We need the lower shell of a bench sampler's base, 50 a year. Datum: case centre, bench at z = 0.

- Four stick-on feet, 12 mm wide and 3 mm high, carry it at (±71, ±122).
- The upper shell meets it at z = 23 on a 200 x 280 outline. Its 7 mm spigots at (±89.5, ±127) reach 1.5 below the seam and take 2.9 tapping screws from below.
- Upright 2 mm panels, 194.6 wide, close both ends, 2 mm in.
- Six M4 standoffs stand at z = 16, x = ±30, y = -102, 28, 104. With a hand's push they bring 65 N.
- A circuit board lies at z = 11, with holes at (-66 ±23.5, 35 ±60.5). It is 1.6 mm thick, and 2.9 x 8 tapping screws hold it.
- A contact strip is held down at z = 9 by 2.2 x 4.5 tapping screws, at (-12.3, -33.7) and (-15.6, -26.5).
- Four sensor leads, 1.2 mm thick, must stay at (-62, -95), z = 22, clear of a turning wheel.
- A ribbon drips at (-13, 124).

Salt solution runs down the outside. No tool may cost over 1,000 euros.

A mould would exceed the tool limit, so the shell is sintered in PA12, then filled and painted. Printing also lets every seat grow from the floor in one piece.

Walls are 2.5 mm, but 2.1 mm in the bands along the long edges and 1.6 mm in the grooves there. The standoffs stand on 12 mm towers with a 3 mm web, and the screw heads lie in wells below. Ribs 4 mm thick join the towers and lead the 65 N towards the feet: two lengthwise, 7 mm high, and two across, 13 mm high.

A lip 3 mm high stands inside the upper shell with 0.3 mm of play. It lines up the halves and sheds drips outward. Corner posts have 8.2 mm nests for the 7 mm spigots. Each panel has a 2.4 mm groove.

The board gets four bosses 5.5 mm high, and the strip a block with two pilot holes. A fork with a slot of 11 x 4 holds the sensor leads, which enter through a 1.4 mm slit. A 4 mm drain lies under the ribbon, behind the rear rib.

The board's screws reach 6.4 mm into the bosses, so the pilot holes are 7 mm deep. Under the two bosses at x = -89.5 the grooved floor alone would leave only 0.1 mm, too thin to print soundly or to keep salt solution out. All four bosses therefore run on through the floor and end 0.6 mm below it, which leaves 1.6 mm under each hole. The feet keep them 2.4 mm off the bench.

The part in CadQuery (millimetres):

```python
"""Base bottom.

The origin is the case's centre in the seam, 23 above the bench. Sizes ending in _Z count from the bench.
The places of standoffs, cross ribs, fork, board, strip and drain count from the turning wheel's axis, BASE_Y in front of the case's centre.
"""

import cadquery as cq

CLEAR = {2: 2.4, 2.5: 2.9, 3: 3.4, 4: 4.5, 5: 5.5}  # clearance holes
PILOT_HOLE = 2.3  # for tapping screws 2.9
FOOT_H = 3
CASE_H, CASE_WALL, CASE_LEAN, CASE_R = 40, 2.5, 2, 3
SEAM_Z = FOOT_H + CASE_H / 2
CASE_FLOOR = CASE_WALL - CASE_H / 2  # from the seam
BEZEL, BEZEL_T, BEZEL_R = 3.8, 1.8, 1.2
LIP_T, LIP_H, LIP_PLAY, LIP_END = 1.2, 3, 0.3, 7  # inside the seam
PANEL_T, PANEL_PLAY = 2, 0.2
BAND_STEP, BAND_LOW, PAD_L = 0.4, 8, 14
RIB_PITCH, RIB_GAP, RIB_DEEP = 6, 2.2, 0.9
POST_D, POST_SPIGOT, POST_PLAY, POST_NEST, POST_WEB, CASE_HOLE = 11, 7, 1.2, 1.5, 3, 4
POST_WELL = 7
BOSS_D, BOSS_H, BOSS_PILOT, BOSS_END = 7, 5.5, 7, 1.6  # under the board; BOSS_END is what closes the pilot hole below
BASE_W, BASE_L, BASE_BAND, BASE_PLAIN, BASE_Y = 200, 280, 17, 6, 60
CHASSIS_Z = 36
STANDOFF_L, STANDOFF_X, TOWER_D, TOWER_WELL, TOWER_WEB = 20, 30, 12, 8.2, 3
STANDOFFS = [(x, y) for x in (-STANDOFF_X, STANDOFF_X) for y in (-42, 88, 164)]
TOWER_TOP = CHASSIS_Z - STANDOFF_L
FLOOR_RIB_T, CROSS_RIB_Y, CROSS_RIB_H, LONG_RIB_H = 4, (-67, 174), 13, 7
LEAD_FORK_Y, LEAD_FORK_Z, LEAD_FORK_W, LEAD_FORK_H, LEAD_FORK_WALL, LEAD_FORK_SLIT = -35, 22, 11, 4, 2.5, 1.4
DRIP_Y = 184
DRAIN_D = 4
WIPER_ARM = 24
WIPER_TURN = 115
WIPER_SCREW_X = (5, 13)
WIPER_PILOT = 1.7
WIPER_PILOT_DEEP = 5
WIPER_Z = 9
RIBBON_X = -13
CONTROL_AT = (-66, 95)
CONTROL_SCREWS = [(x, y) for x in (-23.5, 23.5) for y in (-60.5, 60.5)]
CONTROL_HEADERS = {"power": ("Two-way", -8, 57, 0), "link": ("Small four-way", 10, 57, 0), "stirrer": ("Small two-way", 22.5, 26, 90),
                   "stepper": ("Six-way", 22.5, -45, 90), "index": ("Four-way", 4, -59, 0), "earth": ("Three-way", 22.5, -10.5, 90)}  # kind, x, y, turn
ON = (True, True, False)


def pegs(points, top, diameter, depth):
    """Upright cylinders that hang from the height top."""
    return cq.Workplane(origin=(0, 0, top)).pushPoints(points).circle(diameter / 2).extrude(-depth)


def case_section(width, inset):
    """The section across a case, widest at the seam."""
    half, high = width / 2 - inset, CASE_H / 2 - inset
    top = half - CASE_LEAN * high / (CASE_H / 2)
    points = [(half, 0), (top, high), (-top, high), (-half, 0), (-top, -high), (top, -high), (half, 0)]
    return cq.Sketch().polygon(points).vertices(">Y or <Y").fillet(max(CASE_R - inset, 1)).reset()


def case_bar(width, inset, length):
    """The case's section as a solid bar along y."""
    return cq.Workplane("XZ", origin=(0, length / 2, 0)).placeSketch(case_section(width, inset)).extrude(length)


def band_skin(width, band, depth, length):
    """What a step or groove takes off the two long edges."""
    x = (width - band + 1) / 2
    return (
        cq.Workplane(origin=(0, 0, BAND_LOW))
        .pushPoints([(-x, 0), (x, 0)])
        .box(band + 1, length, CASE_H - BAND_LOW, centered=ON)
        .cut(case_bar(width, depth, 2 * length))
    )


def case_posts(width, length, band, plain):
    return [(x * (width / 2 - band / 2 - 2), y * (length / 2 - plain - PAD_L / 2)) for x in (-1, 1) for y in (-1, 1)]


def case_half(width, length, band, plain):
    """A shell with ribbed edges and a groove for a panel at each end."""
    groove, ribbed = PANEL_T + 2 * PANEL_PLAY, length - 2 * (plain + PAD_L)
    shell = (
        case_bar(width, 0, length)
        .faces("|Y").edges().fillet(BEZEL_R)
        .cut(case_bar(width, BEZEL, length))
        .cut(case_bar(width, CASE_WALL, length - 4 * BEZEL_T - 2 * groove))
    )
    for end in (-1, 1):
        shell = shell.cut(case_bar(width, CASE_WALL, groove).translate((0, end * (length / 2 - BEZEL_T - groove / 2), 0)))
    shell = shell.intersect(cq.Workplane().box(2 * width, 2 * length, CASE_H, centered=ON))
    bevel = (  # the seam's bevel
        cq.Workplane("XZ", origin=(0, length / 2, 0))
        .pushPoints([(-width / 2, 0), (width / 2, 0)])
        .polygon(4, 0.7 * 2**0.5)
        .extrude(length)
    )
    gap = band_skin(width, band, RIB_DEEP, RIB_GAP).val()
    gaps = cq.Workplane().rarray(1, RIB_PITCH, 1, int(ribbed / RIB_PITCH) + 1).eachpoint(lambda loc: gap.moved(loc))
    return shell.cut(bevel).cut(band_skin(width, band, BAND_STEP, length - 2 * plain)).cut(gaps)


def seam_lips(width, length):
    """They stand inside the top shell, line both halves up and shed drips outward."""
    wall, lean = width / 2 - CASE_WALL, CASE_LEAN * LIP_H / (CASE_H / 2)
    face, back = wall - LIP_PLAY, wall - LIP_PLAY - lean - LIP_T
    lip = (
        cq.Workplane("XZ", origin=(0, length / 2 - LIP_END, 0))
        .polyline([(wall + 1, 0), (face, 0), (face - lean, LIP_H), (back, LIP_H), (back, -LIP_H), (wall, -2 * LIP_H)])
        .close()
        .extrude(length - 2 * LIP_END)
    )
    return lip.union(lip.mirror("YZ"))


def case_bottom(*sizes):
    posts = case_posts(*sizes)
    return (
        case_half(*sizes).mirror("XY")
        .union(seam_lips(*sizes[:2]))
        .union(pegs(posts, 0, POST_D, 0.5 - CASE_FLOOR))
        .cut(pegs(posts, 0, POST_SPIGOT + POST_PLAY, POST_NEST))
        .cut(pegs(posts, 0, CASE_HOLE, CASE_H))
        .cut(pegs(posts, -POST_NEST - POST_WEB, POST_WELL, CASE_H))
    )


BASE = (BASE_W, BASE_L, BASE_BAND, BASE_PLAIN)
LEAD_FORK_X = CONTROL_AT[0] + CONTROL_HEADERS["index"][1]


def floor_ribs():
    """They lead the load of the standoffs towards the feet."""
    front, rear = (y - BASE_Y for y in CROSS_RIB_Y)
    floor = cq.Workplane(origin=(0, 0, CASE_FLOOR))
    cross_ribs = floor.pushPoints([(0, front), (0, rear)]).box(BASE_W, FLOOR_RIB_T, CROSS_RIB_H, centered=ON)
    long_ribs = (
        floor.pushPoints([(x, (front + rear) / 2) for x in (-STANDOFF_X, STANDOFF_X)])
        .box(FLOOR_RIB_T, rear - front, LONG_RIB_H, centered=ON)
    )
    return (
        cross_ribs.union(long_ribs)
        .intersect(case_bar(BASE_W, CASE_WALL - 0.5, BASE_L))
        .cut(pegs(case_posts(*BASE), CASE_H / 2, POST_D - 2, CASE_H))
    )


shell = case_bottom(*BASE).union(floor_ribs())

towers = [(x, y - BASE_Y) for x, y in STANDOFFS]
tower_top = TOWER_TOP - SEAM_Z
shell = (
    shell.union(pegs(towers, tower_top, TOWER_D, tower_top - CASE_FLOOR))
    .cut(pegs(towers, tower_top, CLEAR[4], CASE_H))
    .cut(pegs(towers, tower_top - TOWER_WEB, TOWER_WELL, CASE_H))
)

# keeps the sensor's leads from the turning wheel
eye, half = LEAD_FORK_Z - SEAM_Z, LEAD_FORK_W / 2 + LEAD_FORK_WALL
fork_top = eye + LEAD_FORK_H / 2 + LEAD_FORK_WALL
fork_plane = cq.Workplane("XZ", origin=(LEAD_FORK_X, LEAD_FORK_Y - BASE_Y + FLOOR_RIB_T / 2, 0))
fork = (
    fork_plane.moveTo(0, (CASE_FLOOR + fork_top) / 2).rect(2 * half, fork_top - CASE_FLOOR).extrude(FLOOR_RIB_T)
    .cut(fork_plane.moveTo(0, eye + CASE_H / 2).rect(LEAD_FORK_SLIT, CASE_H).extrude(FLOOR_RIB_T))
    .cut(fork_plane.moveTo(0, eye).slot2D(LEAD_FORK_W, LEAD_FORK_H).extrude(FLOOR_RIB_T))
)
shell = shell.union(fork)

bosses = [(CONTROL_AT[0] + x, CONTROL_AT[1] + y - BASE_Y) for x, y in CONTROL_SCREWS]
shell = (
    shell.union(pegs(bosses, CASE_FLOOR + BOSS_H, BOSS_D, BOSS_PILOT + BOSS_END))  # on through the floor, whose outer grooves would all but open the holes
    .cut(pegs(bosses, CASE_FLOOR + BOSS_H, PILOT_HOLE, BOSS_PILOT))
)

# the contact strip's seat
seat_plane = (
    cq.Workplane(origin=(0, -BASE_Y, WIPER_Z - SEAM_Z))
    .transformed(rotate=(0, 0, WIPER_TURN))
    .center(WIPER_ARM, 0)
)
seat = (
    seat_plane.moveTo(sum(WIPER_SCREW_X) / 2, 0)
    .rect(WIPER_SCREW_X[1] - WIPER_SCREW_X[0] + BOSS_D, BOSS_D)
    .extrude(-(WIPER_Z - SEAM_Z - CASE_FLOOR))
)
seat_pilots = seat_plane.pushPoints([(x, 0) for x in WIPER_SCREW_X]).circle(WIPER_PILOT / 2).extrude(-WIPER_PILOT_DEEP)
shell = shell.union(seat).cut(seat_pilots)

# what runs down the ribbon drains behind the rear rib
shell = shell.cut(pegs([(RIBBON_X, DRIP_Y - BASE_Y)], 0, DRAIN_D, CASE_H))

result = shell
```
